Inside the middle joint of each finger of a prosthetic hand, a spring straightens the finger and keeps its linkage free of slack. It must give at least 18 N mm with the finger straight and at most 45 N mm when the joint has bent a further 90°, for 300,000 strokes. It sits on a plastic arbor 5.2 mm across, in a gap 6.5 mm wide and 7.7 mm across. Measured from the joint's pin, one end leans on a wall in the lower segment, 3.6 mm behind the pin. The other enters a 1 mm hole in the upper segment, which begins 3.8 mm up, 2.5 mm back and 2.7 mm from the finger's middle toward the thumb's side, is 4 mm deep and leans 10° toward the palm. The joint is open to splashes. 2,000 are needed each year.

The gap suits a torsion coil round the pin. I wind music wire of 0.65 mm so that it lies in the straight finger as eight coils of 6.6 mean diameter, and blacken it.

Its rate is 206,000 x 0.65⁴ / (64 x 6.6 x 8) = 10.9 N mm per radian. Wound up by 110° at assembly it gives 21 N mm with the finger straight, and 38 N mm after another 90°.

The model shows the spring free, as it is wound: 7.72 coils of 6.86 mean diameter, with the upper leg swung 110° toward the back of the finger. Wound to the shape that it has in the straight finger, it would give nothing there and only 17 N mm with the joint bent.

The coils tighten as it winds. The inside shrinks from 6.2 mm free to 5.95 with the finger straight and about 5.75 at 200°, still clear of the 5.2 arbor. I wind the coils at 0.70 pitch, because more of them share the same width as the spring winds up. They then lie at 0.67 pitch, so the spring is 6.0 mm wide with the finger straight, and at most 6.2 when fully wound. The outside is 7.25, and 7.5 free.

Both legs are straight and 7 mm long: one lies along the wall, the other reaches well into its hole without touching the end.

The weak point is stress. It reaches about 1,500 MPa with the joint bent, so the life has to be proved by test, and splashes could shorten it.

The model, in build123d:

```python
"""Return spring, drawn free, as it is wound; assembly winds it up by 110 degrees.

The origin is the middle of the joint's pin; x runs toward the thumb's side, y to the back of the finger, z to its tip.
Wound about x; the lower leg points as it does in the finger, the upper one stands 110 degrees short of its hole."""

from build123d import *

SPRING_WIRE = 0.65
SPRING_R = 3.3  # radius, coils and pitch are those in the straight finger
SPRING_COILS = 8
SPRING_PITCH = 0.67
SPRING_LEG = 7
SPRING_LEAN = 10
SPRING_PRELOAD = 110
X = Vector(1, 0, 0)
Y = Vector(0, 1, 0)


def sheet(edges):
    face = Face(Wire(edges))
    return face if face.normal_at().Z > 0 else -face


def disc(a, b, r):
    return sheet([Edge.make_circle(r, Plane((a, b, 0)))])


SPRING_WOUND = 360 * SPRING_COILS + SPRING_LEAN
SPRING_END = SPRING_WOUND / 360 * SPRING_PITCH / 2
SPRING_FREE = SPRING_WOUND - SPRING_PRELOAD
FREE_R = SPRING_R * SPRING_WOUND / SPRING_FREE  # the same wire in fewer coils
FREE_PITCH = SPRING_PITCH * SPRING_WOUND / SPRING_FREE  # and over the same width

start = Plane((-SPRING_END, 0, 0), x_dir=Y, z_dir=X)
with BuildPart() as spring:
    sweep(disc(-SPRING_END, FREE_R, SPRING_WIRE / 2), start * Edge.make_helix(FREE_PITCH, 2 * SPRING_END, FREE_R), is_frenet=True)
    for end in spring.faces().filter_by(GeomType.PLANE):
        extrude(end, SPRING_LEG)

result = spring.part
```
